In a climbing robot's arm, this part ties a joint servo to the beam or deck that carries it.

Datum: the servo's output axis.

- Servo case: 33.5 wide, 44 along the axis, from 13.75 on the head side to 44.75 at its foot. Its edges along the axis are chamfered 2, which clears a bend of 2 inside radius.
- Its M2.5 threads: four in each broad side, 20 apart along the axis, at 4 and 36 toward the foot; four in the foot, on 32 along the axis × 20.
- Beam or deck: screwed through into the foot threads, and centred by a 10 mm pilot, 1.8 high, on the foot's middle.
- Output discs at both ends carry a fork. Its legs pass 24.5 either side of the case's middle, and its web sweeps at 28 from the axis with screw ends reaching in to 23, up to 100° aside.
- Torque: 10 N·m at stall.
- Needed: 12 a year.

The four foot screws take the stall torque, as 10 N·m / 20 mm / 2 = 250 N each. Side loads and twist shouldn't rest on their threads as well, so the part is a U that also grips both sides of the case, with eight more screws.

It is 2 mm 5052 sheet, laser-cut and formed over a mandrel. The inside is 33.6 mm, 0.1 over the case, and the legs spring by what the bends stray. At 46 mm wide it stays 1.5 mm clear of the fork's legs on each side. The legs end 10 mm past the axis, where their corners are about 21 mm from it, 2 mm inside the sweep of the fork's screws.

A 10.3 mm hole in the web takes the pilot, so the next piece is centred before its screws go in. The foot holes lie close to the bends, so they are drilled after forming; cut in the flat, they could be pulled out of place. Each leg also has a notch 15 mm deep in one edge, between the screw rows.

The part in CadQuery (millimetres):

```python
"""Servo cradle."""

import cadquery as cq

M25_CLEAR = 2.9
PILOT_HOLE_D = 10.3
LARGE_W = 33.5
LARGE_TAIL = 44.75
LARGE_SIDE_GRID, LARGE_SIDE_MID, FOOT_GRID = (20, 32), 20, (32, 20)
SHEET_T = 2
SHEET_R = 2
CRADLE_W, CRADLE_LIP, CRADLE_INSIDE = 46, 10, LARGE_W + 0.1
CRADLE_NOTCH, CRADLE_NOTCH_Z = (15, 8), 21
CRADLE_FOOT = LARGE_TAIL + SHEET_T


def block(width, top, r):
    """Block from the leg tips up to top, with its upper long edges rounded."""
    return (
        cq.Workplane("XY", origin=(0, 0, -CRADLE_LIP))
        .box(CRADLE_W, width, top + CRADLE_LIP, centered=(True, True, False))
        .edges("|X and >Z")
        .fillet(r)
    )


notch = (
    cq.Workplane("XY", origin=(-CRADLE_W / 2, 0, CRADLE_NOTCH_Z))
    .box(2 * CRADLE_NOTCH[0], 2 * CRADLE_INSIDE, CRADLE_NOTCH[1])
    .edges("|Y")
    .fillet(2)
)

side_holes = (
    cq.Workplane("XZ", origin=(0, 0, LARGE_SIDE_MID))
    .rarray(*LARGE_SIDE_GRID, 2, 2)
    .circle(M25_CLEAR / 2)
    .extrude(CRADLE_INSIDE, both=True)
)

cradle = (
    block(CRADLE_INSIDE + 2 * SHEET_T, CRADLE_FOOT, SHEET_R + SHEET_T)
    .cut(block(CRADLE_INSIDE, LARGE_TAIL, SHEET_R))
    .edges("|Y and <Z")
    .fillet(2)
    .cut(notch)
    .cut(side_holes)
)

cradle = (
    cradle.faces(">Z")
    .workplane(origin=(0, 0, CRADLE_FOOT))
    .rarray(*FOOT_GRID, 2, 2)
    .hole(M25_CLEAR, SHEET_T)
    .faces(">Z")
    .workplane(origin=(0, 0, CRADLE_FOOT))
    .hole(PILOT_HOLE_D, SHEET_T)
)

result = cradle
```
